- Front of a small talking cube: it frames the screen, carries the electronics and closes the case without visible screws.
- Datum: outer face x = 0, rearward positive; y, z from its centre.
- Case opening: 44.8 square to x = 2, then 43.6 square. Grooves above and below, 31.8 wide, have catch faces at x = 22.2 and floors at z = ±22.7; notches 1.8 wide lead into them at y = ±5 and ±15.
- Display 33.7 x 31.5 x 1.9, glass at x = 4.3, centred at y = 1.1; picture 27.7 square, centred at y = 0. A foam, 0.7 when fitted, lies on each side.
- Board 39 x 40.4, front at x = 6.9; four 1.7 x 5 screws at y = −16.5 and 12.5, z = ±17.8.
- Microphone ports at y = 4, z = ±18.1, sealed by rings of diameter 4.2.
- USB-C socket, 8.94 x 3.26, at x = 8.5, mouth at y = −20.8.
- Three keys in the case wall at +y, caps of diameter 5 at x = 9.5, z = 14.5, −6.5 and −14.5; their spring arms run rearward from y = 20.2 outward. The display's flex, 18 wide at its root, leaves toward the same side.
- Slot in the bottom of the case, x = 2 to 4.4, 5 wide at y = −6: there a 4 mm blade levers the front out, but only while 0.4 mm feeler blades hold the catches out of their grooves. These enter through four slits in the rear wall, 6 x 0.6, at y = ±7.5, z = ±21.5.
- Falls of 750 mm; 400 a year.

Everything here stacks from the visible face, so I print the bezel face down in PETG. A textured plate finishes the front, and the display's seat and the board's posts fall on whole layers of 0.15 mm.

The plate is 44.4 mm square, which leaves a 0.2 mm seam. The 29 mm window clears the picture by 0.65 mm a side. Behind it a pocket holds the display with 0.2 mm of play, its seat at x = 3.6 for the foam. Short posts with 1.35 mm pilot holes let the screws form their own thread.

Two tongues, 1.1 mm thick and free over 15.6 mm, close the case. To pass the 43.6 mm opening each bends 0.7 mm, or 0.9 mm with the bezel off centre, a strain of 0.6% at most. Their catches are square, so a fall cannot cam them out. Printed this way up, a catch face would hang in the air; four gussets turn it into short bridges.

Sound enters 16.5 mm from the centre, and the ducts step outward to the ports. The side wall has an opening of 5.6 x 11 mm for the socket.

The model, in build123d:

```python
"""Bezel."""

from build123d import *

SIZE = 48  # width and height
EDGE_R = 6.5
MID = SIZE / 2
RIM = 1.6  # wall beside the bezel
WALL = 2.2
ROOM = MID - WALL  # half the cavity
SEAM = 0.2
FACE_T = 2  # the face plate stops on the shell's ledge
WINDOW, WINDOW_R = 29, 1
HOLE, HOLE_R, HOLE_Y, HOLE_Z = 1.8, 0.3, 4, 16.5  # microphone inlets
DUCT, DUCT_FROM, DUCT_TO = 1.5, 1.5, 3.5  # the ducts step outward round the glass
DECK_X = 6.3
SKIRT_X, SKIRT_T = 13.6, 1.1
SKIRT_LEAD = 0.7  # gathers all the offset that the rim lets in
SKIRT = ROOM - SEAM  # half its outside
CHEEK_Y, CHEEK_T, CHEEK_H = -21, 1.2, 18  # the skirt is sunk behind the port: floor of the port recess
MOUTH_H, MOUTH_W = 11, 5.6  # its opening for the socket
LINTEL_T = 0.8  # backs the strip behind the opening against a plug that misses
BAY_H = 35.2  # the far side of the skirt is open for the keys and the flex
TONGUE_W, TONGUE_SLIT, TONGUE_X, TONGUE_TIP = 31, 1, 26.7, 0.5  # snap tongues
BARB_X, BARB_H, BARB_LAND = 22.5, 0.9, 0.45
GUSSETS, GUSSET_W = 4, 1  # each catch face is printed as bridges between these
GUSSET_YS = [(TONGUE_W - GUSSET_W) * (k / (GUSSETS - 1) - 0.5) for k in range(GUSSETS)]
PRY_Y, PRY_W, PRY_L, PRY_NOTCH_L, PRY_DEEP = -6, 5, 2.4, 1.4, 1.5  # in the bottom, for a 4 mm blade
PRY_AT = (FACE_T + PRY_L / 2, PRY_Y)
LEAD_IN = 0.4
PANEL_W = 33.7
PANEL_H = 31.5
PANEL_T = 1.9
PANEL_X = 4.3
PANEL_Y = (PANEL_W - PANEL_H) / 2
PANEL_PLAY = 0.2
GASKET_SET = 0.7
FLEX_ROOT_W = 18
BOARD_W = 39
BOARD_T = 1
BOARD_R = 3
BOARD_X = PANEL_X + PANEL_T + GASKET_SET
PARTS_X = BOARD_X + BOARD_T
SCREWS = [(y, z) for y in (-16.5, 12.5) for z in (-17.8, 17.8)]
SCREW_HOLE, PILOT_D, PILOT_L, POST_D = 2, 1.35, 4.7, 3.6
MICS = [(HOLE_Y, z) for z in (-18.1, 18.1)]  # sound ports
BOOT_D = 4.2
BOOT_SET = 1.2
MESH_T = 0.1
MESH_X = BOARD_X - BOOT_SET - MESH_T
USB_H = 3.26
USB_SINK = 1
USB_AXIS = USB_H / 2 - USB_SINK  # above the board
USB_X = PARTS_X + USB_AXIS


def station(x):
    """The plane across the case at x: its X is the case's Y, its Y the case's Z."""
    return Plane.YZ.offset(x)


def side(y):
    """The plane along the case at y: its X is the case's X, its Y the case's Z, and it looks toward -Y."""
    return Plane.XZ.offset(-y)


def square(half, mode=Mode.ADD):
    """The case's outline, drawn in to that half width."""
    return RectangleRounded(2 * half, 2 * half, EDGE_R - (MID - half), mode=mode)


def gussets(x, z):
    """Section of the gussets ahead of both barbs."""
    with BuildSketch() as section:
        with BuildLine():
            Polyline((x - BARB_H, z), (x, z), (x, z + BARB_H), close=True)
        make_face()
        mirror(about=Plane.XZ)
    return section.sketch


inner = SKIRT - SKIRT_T
with BuildPart() as bezel:
    with BuildSketch(station(0)):
        square(MID - RIM - SEAM)
    extrude(amount=FACE_T)
    # Body and skirt, sunk behind the port
    with BuildSketch(station(FACE_T)):
        square(SKIRT)
    extrude(amount=SKIRT_X - FACE_T)
    chamfer(bezel.faces().sort_by(Axis.X)[-1].edges(), SKIRT_LEAD)
    with BuildSketch(station(FACE_T)):
        with Locations((CHEEK_Y, 0)):
            Rectangle(WALL, CHEEK_H, align=(Align.MAX, Align.CENTER))
    extrude(amount=SKIRT_X, mode=Mode.SUBTRACT)
    with BuildSketch(station(DECK_X)):
        with Locations(((inner + CHEEK_Y + CHEEK_T) / 2, 0)):
            RectangleRounded(inner - CHEEK_Y - CHEEK_T, 2 * inner, BOARD_R)
    extrude(amount=SKIRT_X, mode=Mode.SUBTRACT)
    # Snap tongues above and below
    with BuildSketch(side(0)):
        with BuildLine():
            Polyline((DECK_X, inner), (DECK_X, SKIRT), (BARB_X, SKIRT), (BARB_X, SKIRT + BARB_H), (BARB_X + BARB_LAND, SKIRT + BARB_H),
                     (TONGUE_X, inner + TONGUE_TIP), (TONGUE_X, inner), close=True)
        make_face()
        mirror(about=Plane.XZ)
    extrude(amount=TONGUE_W / 2, both=True)
    with BuildSketch(*[side(y) for y in GUSSET_YS]):
        add(gussets(BARB_X, SKIRT))
    extrude(amount=GUSSET_W / 2, both=True)
    with BuildSketch(station(BOARD_X)):
        with GridLocations(TONGUE_W + TONGUE_SLIT, 2 * SKIRT, 2, 2):
            Rectangle(TONGUE_SLIT, 2 * SKIRT_T)
    extrude(amount=SKIRT_X, mode=Mode.SUBTRACT)
    # Posts of the board
    with BuildSketch(station(DECK_X)):
        with Locations(*SCREWS):
            Circle(POST_D / 2)
    extrude(amount=BOARD_X - DECK_X)
    with Locations(station(BOARD_X)), Locations(*SCREWS):
        CounterSinkHole(PILOT_D / 2, SCREW_HOLE / 2, PILOT_L, 90)
    # Window, and behind it the pocket of the display, a way for its flex and the bay of the keys
    with BuildSketch(station(0)):
        RectangleRounded(WINDOW, WINDOW, WINDOW_R)
    extrude(amount=DECK_X, mode=Mode.SUBTRACT)
    with BuildSketch(station(PANEL_X - GASKET_SET)):
        with Locations((PANEL_Y, 0)):
            Rectangle(PANEL_W + 2 * PANEL_PLAY, PANEL_H + 2 * PANEL_PLAY)
        Rectangle(inner, FLEX_ROOT_W + 2, align=(Align.MIN, Align.CENTER))
        with Locations((BOARD_W / 2, 0)):
            Rectangle(MID, BAY_H, align=(Align.MIN, Align.CENTER))
    extrude(amount=SKIRT_X, mode=Mode.SUBTRACT)
    for x, play in ((DECK_X - LEAD_IN, PANEL_PLAY), (DECK_X, PANEL_PLAY + LEAD_IN / 2)):
        with BuildSketch(station(x)):
            with Locations((PANEL_Y, 0)):
                Rectangle(PANEL_W + 2 * play, PANEL_H + 2 * play)
    loft(mode=Mode.SUBTRACT)
    # Microphone inlets, their ducts and the pockets of the boots
    for y, z in MICS:
        way = z / abs(z)
        with BuildSketch(station(0)):
            with Locations((y, way * HOLE_Z)):
                RectangleRounded(HOLE, HOLE, HOLE_R)
        extrude(amount=DUCT_FROM, mode=Mode.SUBTRACT)
        for x, at, size in ((DUCT_FROM, way * HOLE_Z, HOLE), (DUCT_TO, z, DUCT), (MESH_X, z, DUCT)):
            with BuildSketch(station(x)):
                with Locations((y, at)):
                    RectangleRounded(size, size, HOLE_R)
        loft(ruled=True, mode=Mode.SUBTRACT)
        with BuildSketch(station(MESH_X)):
            with Locations((y, z - way * BOOT_D / 4)):
                SlotCenterToCenter(BOOT_D / 2, BOOT_D + 2 * PANEL_PLAY, rotation=90)
        extrude(amount=DECK_X, mode=Mode.SUBTRACT)
    # Opening for the USB socket
    with BuildSketch(side(CHEEK_Y + CHEEK_T)):
        with Locations((USB_X, 0)):
            Rectangle(MOUTH_W, MOUTH_H)
    extrude(amount=CHEEK_T, mode=Mode.SUBTRACT)
    # Rib behind that opening
    foot_x, foot_y = USB_X + MOUTH_W / 2, CHEEK_Y + CHEEK_T
    with BuildSketch(Plane.XY):
        with BuildLine():
            Polyline((foot_x, foot_y), (SKIRT_X, foot_y), (SKIRT_X, foot_y + LINTEL_T), (foot_x + LINTEL_T, foot_y + LINTEL_T), close=True)
        make_face()
    extrude(amount=CHEEK_H / 2 + WALL, both=True)
    # Notch for the tip of the blade
    with BuildSketch(Plane.XY.offset(-SKIRT)):
        with Locations(PRY_AT):
            Rectangle(PRY_NOTCH_L, PRY_W)
    extrude(amount=PRY_DEEP, mode=Mode.SUBTRACT)

result = bezel.part
```
